- First reduction of a small gearbox: it turns a motor's drive through 90° and passes it on.
- Runs loose on a fixed 3 mm shaft. Zero is the fixed face behind it; the next gear on the shaft begins at 7.75 mm.
- Motor pinion: 8 teeth, module 0.5, 20°, shift +0.4, tip radius 2.63 mm. Its axis crosses the shaft's at right angles, 4.3 mm from zero. Its teeth cover 8.2 to 12.7 mm from the shaft's axis.
- Reduction wanted here: 4.75.
- Driven gear: 42 teeth, module 0.5, shift −0.4, 13.5 mm away, with teeth from 3.35 to 5.15 mm.
- A fixed 5.4 mm boss stands on that gear's axis, up to 3.25 mm.
- Motor torque 2.6 mN m at most; 2,590 rpm here.
- 2,000 a year.

A reduction of 4.75 from 8 teeth asks for 38. I put them on the face of a disc, because a crown gear tolerates some error in the pinion's position along its axis, where a bevel pair does not.

The neighbouring boss leaves 13.5 − 2.7 = 10.8 mm of radius, so the disc stops at 10.55. The teeth lie between 9.3 and 10.5 mm radius. Their flanks change along that length, because each radius needs the rack that the pinion rolls on there. They are 1 to 1.1 mm high on a 1.5 mm disc, which clears the pinion's tips.

A 12-tooth pinion in the same piece meets the 42-tooth gear at 13.5 mm. A plain sleeve then continues to 7.6 mm of length and spaces the next gear.

The tooth forces, 2.6 / 2 = 1.3 N on the crown and 2.6 × 4.75 / 3 = 4.1 N on the pinion, are small for moulded acetal. It runs on the shaft in a 3.08 mm bore, greased. The tooth overlap is small, and noise has to be tested.

CAD program (CadQuery, mm):

```python
"""Crown gear.

Its underside is z = 0, which lies 0.05 mm above the brief's zero. CROWN_AT and MOTOR_OUT count from a plane 4 mm below the underside.
"""

import math
import cadquery as cq

BOSS_DRAFT = 1
MODULE, PRESSURE, SHIFT, ADDENDUM, DEDENDUM, ROOT_ROUND, BACKLASH = 0.5, 20, 0.4, 0.9, 1.25, 0.27, 0.04
MOTOR_TEETH = 8
CROWN_TEETH = 38
PINION_TEETH = 12
SHAFT_BORE = 3.08
CROWN_AT, CROWN_DISC, CROWN_TOOTH, CROWN_L, CROWN_RING = 4, 1.5, (1, 1.1), 7.6, (9.3, 10.5)
CROWN_PINION_L = 5.7
CROWN_SLEEVE_D = 5.1
MOTOR_OUT = 8.25


def half_tooth(teeth, shift, r):
    """Half the angle that an involute tooth takes at the radius r, without backlash."""
    alpha = math.radians(PRESSURE)
    at = math.acos(min(MODULE * teeth / 2 * math.cos(alpha) / r, 1))
    return (math.pi / 2 + 2 * shift * math.tan(alpha)) / teeth + math.tan(alpha) - alpha - math.tan(at) + at


def gear(teeth, length):
    """Involute gear with round roots. A wheel has a tooth on +X, a pinion a gap."""
    pinion = teeth <= PINION_TEETH
    shift, pitch = SHIFT if pinion else -SHIFT, MODULE * teeth / 2
    tip, root = pitch + MODULE * (shift + ADDENDUM), pitch + MODULE * (shift - DEDENDUM)
    foot = max(root + ROOT_ROUND, pitch * math.cos(math.radians(PRESSURE)))
    middle = (foot + tip) / 2

    def point(k, r, side):
        angle = 2 * math.pi * (k + pinion / 2) / teeth + side * (half_tooth(teeth, shift, r) - BACKLASH / 2 / pitch)
        return r * math.cos(angle), r * math.sin(angle)

    outline = cq.Workplane("XY").moveTo(*point(0, foot, -1))
    for k in range(teeth):
        outline = (
            outline.threePointArc(point(k, middle, -1), point(k, tip, -1))
            .lineTo(*point(k, tip, 1))
            .threePointArc(point(k, middle, 1), point(k, foot, 1))
            .threePointArc(point(k + 0.5, root, 0), point(k + 1, foot, -1))
        )
    return outline.close().extrude(length)


def bore(d, length, lead=0.2):
    """A bore with a lead-in at each end."""
    points = [(0, 0), (d / 2 + lead, 0), (d / 2, lead), (d / 2, length - lead), (d / 2 + lead, length), (0, length)]
    return cq.Workplane("XZ").polyline(points).close().revolve(360, (0, 0, 0), (0, 1, 0))


def crown_tooth_section(r, height):
    """A crown tooth at the radius r: the rack that the motor pinion rolls on there."""
    rolling = r * MOTOR_TEETH / CROWN_TEETH
    lean = math.tan(math.acos(MODULE * MOTOR_TEETH / 2 * math.cos(math.radians(PRESSURE)) / rolling))
    gap = rolling * (math.pi / MOTOR_TEETH - half_tooth(MOTOR_TEETH, SHIFT, rolling)) - BACKLASH
    half = [(gap + (MOTOR_OUT - CROWN_AT - z - rolling) * lean, z) for z in (CROWN_DISC, CROWN_DISC + height)]
    return half + [(-y, z) for y, z in half[::-1]]


tooth = (
    cq.Workplane("YZ", origin=(CROWN_RING[0], 0, 0))
    .polyline(crown_tooth_section(CROWN_RING[0], CROWN_TOOTH[0]))
    .close()
    .workplane(offset=CROWN_RING[1] - CROWN_RING[0])
    .polyline(crown_tooth_section(CROWN_RING[1], CROWN_TOOTH[1]))
    .close()
    .loft(ruled=True)
)
teeth = cq.Workplane("XY").polarArray(0, 0, 360, CROWN_TEETH).eachpoint(lambda loc: tooth.val().moved(loc))
sleeve = (
    cq.Workplane("XY", origin=(0, 0, CROWN_PINION_L))
    .circle(CROWN_SLEEVE_D / 2)
    .extrude(CROWN_L - CROWN_PINION_L, taper=BOSS_DRAFT)
)
crown = (
    cq.Workplane("XY")
    .circle(CROWN_RING[1] + 0.05)
    .extrude(CROWN_DISC)
    .union(teeth)
    .union(gear(PINION_TEETH, CROWN_PINION_L))
    .union(sleeve)
    .cut(bore(SHAFT_BORE, CROWN_L))
)

result = crown
```
